This part joins the gearbox of a small robot joint to the motor behind it and keeps the two in line. Depths run from its front edge.

- Ring gear: a 43.57 mm sleeve points rearward from a 52 mm flange, whose rear face lies 6 mm deep. It is the reference for centring.
- Front ring: its 52.9 mm pilot reaches 4.5 mm in. Six M2 screws pass through it and the flange on a 24 mm radius, at 30° and every 60°, and end 9.5 mm deep.
- Three 2.5 mm spring pins on a 24.25 mm radius, at 15°, 135° and 255°, stand 2 mm out of the flange and set the angle.
- Motor: its 52.37 mm spigot fills the last 5.2 mm before a shoulder at 40 mm. Six radial M2 countersunk screws sit 37 mm deep, at 30° and every 60°. The rotor is 45.6 mm across.
- Motor reaction: 0.74 N m.
- Both neighbours are 55 mm outside, and the skin is flush.
- Every gram counts. 2,000 a year, indoors.

The ring gear has to centre the motor, so an inner web with a 43.6 mm bore sits on its sleeve with 0.03 mm of clearance. In front of the web a 53 mm bore clears the front ring's pilot, which therefore can't fight the sleeve.

The web is 4 mm thick and tapped through, which gives the M2 screws about 3.2 mm of full thread. It keeps 1.2 mm between thread and bore. Three 2.9 mm holes take the spring pins' ends and clock the part.

Behind the web the load is only 0.74 N m, so the shell can be thin. The countersunk heads decide its 1.3 mm: their cone needs 1.15 mm. Twice that wall would add about 17 g.

Most of the volume is air, so it is turned from 6061 tube, with the seats for ring gear and motor bored in one chucking. The side holes are drilled in an indexing jig and the part is anodised.

The part in build123d (millimetres):

```python
"""Housing. Its origin lies in its front edge, with +z toward the rear.

Names that end in _AT are depths behind the front ring's face, which lies 2.5 mm ahead of that edge.
"""

import math
from build123d import *

BODY_D = 55
HOUSING_AT = 2.5
MOUNT_SEAM_AT = 42.5
LEAD = 0.3
BREAK = 0.15
M2 = (2, 0.4, 2.2)
M2_5 = (2.5, 0.45, 2.7)
MOUTH = 0.4  # a tapped or reamed hole's chamfer is so much wider than the hole
HEADS = {M2: (3.8, 1.2), M2_5: (4.5, 2.5)}  # ISO 7046 countersunk, ISO 4762 cap: diameter, height
HEAD_SUNK, HEAD_SEAT_D = 0.05, 4  # the M2 heads lie in a short bore above their cone
BOLT_R, BOLTS, SCREW_ANGLE = 24, 6, 30  # 6 x M2 in the web; the side screws share their count and angles
RING_T = 7
RING_PILOT_D = 53
RING_DOWELS, RING_DOWEL_R, RING_DOWEL_ANGLE = 3, 24.25, 15  # tight in front ring and ring gear, they pass the reaction torque without play
RING_DOWEL_CLEAR_D = 2.9
GEAR_FLANGE_T = 1.5
SLEEVE_D = 43.6
WEB_AT, WEB_T, SHELL_ID = RING_T + GEAR_FLANGE_T, 4, 52.4
SIDE_SCREW_AT = 39.5
SIDE_SCREW_L = 4


def polar(radius, angle):
    return radius * math.cos(math.radians(angle)), radius * math.sin(math.radians(angle))


def chamfered(corners):
    """A closed outline of (diameter, z) or (diameter, z, chamfer) corners as (radius, z) points."""
    points = [Vector(c[0] / 2, c[1]) for c in corners]
    out = []
    for k, (point, corner) in enumerate(zip(points, corners)):
        sides = (points[k - 1], points[(k + 1) % len(points)])
        out += [point + (side - point).normalized() * corner[2] for side in sides] if len(corner) > 2 else [point]
    return [(p.X, p.Y) for p in out]


def half_section(corners, front=0):
    """The sketch of a turned piece; front is the depth at which its origin lies."""
    with BuildSketch(Plane.XZ) as section:
        Polygon(*[(r, z - front) for r, z in chamfered(corners)], align=None)
    return section.sketch


def face_at(z, inward):
    """A plane to drill from: inward is +1 from the front, -1 from the rear."""
    return Plane((0, 0, z), x_dir=(1, 0, 0), z_dir=(0, 0, -inward))


def pattern(radius, count, start, z, inward):
    """Places for holes that are drilled from the face at z."""
    return [face_at(z, inward).location * Pos(*polar(radius, -inward * (start + k * 360 / count))) for k in range(count)]


def radial_places(z):
    return [Plane((*polar(BODY_D / 2, a), z), x_dir=(0, 0, 1), z_dir=(*polar(1, a), 0)).location for a in range(SCREW_ANGLE, 360, 360 // BOLTS)]


def countersink_d(thread):
    """Where the cone under a head would meet the face."""
    return thread[0] + 2 * (HEADS[thread][1] + HEAD_SUNK)


def cone_depth(d):
    """How far under the face an M2 head's cone has that diameter."""
    return (countersink_d(M2) - d) / 2


def screw_seat(depth):
    """The seat and clearance hole of an M2 countersunk screw, down from z = 0."""
    with BuildPart(mode=Mode.PRIVATE) as seat:
        revolve(half_section([(0, 0), (HEAD_SEAT_D, 0), (HEAD_SEAT_D, -cone_depth(HEAD_SEAT_D)), (M2[2], -cone_depth(M2[2])), (M2[2], -depth), (0, -depth)]), axis=Axis.Z)
    return seat.part


web_back, screw_hole = WEB_AT + WEB_T, screw_seat(SIDE_SCREW_L)
with BuildPart() as housing:
    revolve(half_section([(RING_PILOT_D, HOUSING_AT, LEAD), (BODY_D, HOUSING_AT, BREAK), (BODY_D, MOUNT_SEAM_AT, BREAK), (SHELL_ID, MOUNT_SEAM_AT, LEAD),
                          (SHELL_ID, web_back), (SLEEVE_D, web_back), (SLEEVE_D, WEB_AT, LEAD), (RING_PILOT_D, WEB_AT)], HOUSING_AT), axis=Axis.Z)
    with Locations(*pattern(BOLT_R, BOLTS, SCREW_ANGLE, WEB_AT - HOUSING_AT, 1)):
        CounterSinkHole(M2[0] / 2, (M2[0] + MOUTH) / 2, WEB_T, 90)
    with Locations(*pattern(RING_DOWEL_R, RING_DOWELS, RING_DOWEL_ANGLE, WEB_AT - HOUSING_AT, 1)):
        Hole(RING_DOWEL_CLEAR_D / 2, WEB_T)  # the pins' tapered ends clock the housing
    with Locations(*radial_places(SIDE_SCREW_AT - HOUSING_AT)):
        add(screw_hole, mode=Mode.SUBTRACT)

result = housing.part
```
